This lid closes a toy robot's gear train and carries the output shaft. Two per robot, 40,000 a year.

Datum: output axis at the robot's middle; z outwards, x along, y up.
- Gearbox rim at z 24.3, round gear rooms Ø17.7 at (0, 0) and (−4, 9.7), Ø7.0 at (−8, 0) and Ø10.6 at (8, 0).
- Screws 2.2 mm, heads 4.2 x 1.8, at (−12.5, −4.4) and (9.8, 10); the gearbox's screw seats are at z 22.3, in pockets Ø6.8.
- Acetal output shaft, Ø6.6 at z 24.1, drafted 0.6° a side outwards.
- Steel pin Ø2 at (−4, 9.7), ending at z 27.3.
- Housing: inner wall z 25.7 at its closest, outer face z 30; slot 10.2 wide for the bearing; groove 4.5 wide over the pin, to z 28.5.
- Side plate on the housing: it must be centred by its recess, 9.4 x 2.

The shaft turns at 75 rpm and takes about 8 N sideways at z 39.3.

The side load sits well outside the housing, so the bearing should reach as far out as it can. A boss 10 mm across runs through the housing's slot, then continues as a 9.2 mm spigot, 1.9 mm long, into the side plate's recess. That one feature supports the shaft to z 31.8 and centres the plate.

The lid is acetal, so the bearing needs no bush. The shaft is acetal too, which is not the best pair for wear, but the surface speed is only π x 6.6 x 75/60 = 26 mm/s. Wear is still to be tested. The bore starts at 6.8 mm and tapers with the shaft, keeping about 0.2 mm of clearance along its length.

The lid is 1.2 mm thick. A blind cap with a 2.05 mm bore holds the steel pin's end and shuts it in. The screw heads sink into cups 2 mm deep, so nothing else stands above the lid. It is injection moulded with a straight pull.

CAD program (build123d, mm):

```python
"""Gear cover. The output bearing ends in a spigot, which centres the side plate by its middle hole."""

from math import acos, atan2, cos, degrees, dist, radians, sin, tan
from build123d import *

LEAD_IN = 0.25
DRAFT = 0.6
RUN = 0.2  # between faces that turn on each other
CASE_W = 60
FIT = 0.1  # a side, between mouldings
RIB = 1.2
CLEAR_D = 2.4
WELL_D, WELL_OUT_D, WELL_H = 4.5, 6.6, 2  # a screw head sinks into a well
MOTOR_L = 25
REAR_BOSS_D = 10
SHAFT_L = 3.9
MOTOR_AT = (-8, 0)
PINION, WHEEL = (0.5, 9, 0.35, 0.9), (0.5, 33, -0.35, 0.9)
OUTPUT_FACE = 2.8
COMPOUND_L = 4
PINION_GAP = 0.7
PIN_L = 13.8
PIN_SEAT = 2.05
PIN_FLOOR = 0.9
PIN_BOSS_D = 4.2
OUTPUT_D = 6.6
BEARING_D = 10
SPIGOT_D = 9.2
SPIGOT_H = 1.8
GEAR_ROOM_D = 17.5
PINION_ROOM_D = 6.8
COVER_SCREWS = [(-12.5, -4.4), (9.8, 10)]
BULKHEAD = MOTOR_L / 2 + FIT  # the wall between motors and gears begins here
SECOND_STAGE = BULKHEAD + SHAFT_L + PINION_GAP
OUTPUT_Z = SECOND_STAGE + COMPOUND_L + FIT
GEAR_LID = OUTPUT_Z + OUTPUT_FACE + RUN
LID_TOP = GEAR_LID + RIB
PIN_END = BULKHEAD + PIN_FLOOR + PIN_L
CENTRES = PINION[0] * (PINION[1] + WHEEL[1]) / 2


def polar(centre, r, angle):
    return centre[0] + r * cos(radians(angle)), centre[1] + r * sin(radians(angle))


def bearing(a, b):
    return degrees(atan2(b[1] - a[1], b[0] - a[0]))


def apex(a, b, length):
    """The point that is length away from both a and b, left of the way from a to b."""
    return polar(a, length, bearing(a, b) + degrees(acos(dist(a, b) / (2 * length))))


IDLER_AT = apex(MOTOR_AT, (0, 0), CENTRES)


def post(d, z0, z1, draft=DRAFT, end_r=0):
    """A round boss or core, d across at z0 and drafted toward z1, where its edge may be rounded."""
    end = d / 2 - abs(z1 - z0) * tan(radians(draft))
    with BuildPart() as part:
        with BuildSketch(Plane.XZ) as section:
            Polygon((0, z0), (d / 2, z0), (end, z1), (0, z1), align=None)
            if end_r:
                fillet(section.vertices().sort_by_distance((end, z1))[0], end_r)
        revolve(axis=Axis.Z)
    return part.part


MOTOR_BEDS = [MOTOR_AT, (-MOTOR_AT[0], MOTOR_AT[1])]  # the front of this side's motor, and the rear of the other
GEAR_ROOMS = [((0, 0), GEAR_ROOM_D), (IDLER_AT, GEAR_ROOM_D), (MOTOR_AT, PINION_ROOM_D), (MOTOR_BEDS[1], REAR_BOSS_D + 4 * FIT)]
CUP_SEAT = LID_TOP - WELL_H - RIB

with BuildPart() as part:
    with BuildSketch(Plane.XY.offset(GEAR_LID)):
        for at, d in GEAR_ROOMS:
            with Locations(at):
                Circle(d / 2 + RIB)
        for x, y in COVER_SCREWS:
            SlotCenterPoint((x / 2, y / 2), (x, y), WELL_OUT_D)
    extrude(amount=LID_TOP - GEAR_LID)
    add(post(BEARING_D, LID_TOP, CASE_W / 2 - FIT))
    add(post(SPIGOT_D, CASE_W / 2 - FIT, CASE_W / 2 + SPIGOT_H))
    chamfer(part.edges().group_by(Axis.Z)[-1], LEAD_IN)
    add(post(OUTPUT_D + RUN, GEAR_LID, CASE_W / 2 + SPIGOT_H), mode=Mode.SUBTRACT)
    with Locations(IDLER_AT):
        add(post(PIN_BOSS_D, LID_TOP, PIN_END + RUN + PIN_FLOOR))
        add(post(PIN_SEAT, GEAR_LID, PIN_END + RUN, 0), mode=Mode.SUBTRACT)
    with Locations(*COVER_SCREWS):
        add(post(WELL_OUT_D, GEAR_LID, CUP_SEAT, 0))
        add(post(WELL_D, LID_TOP, LID_TOP - WELL_H, 0), mode=Mode.SUBTRACT)
        add(post(CLEAR_D, LID_TOP, CUP_SEAT, 0), mode=Mode.SUBTRACT)

result = part.part
```
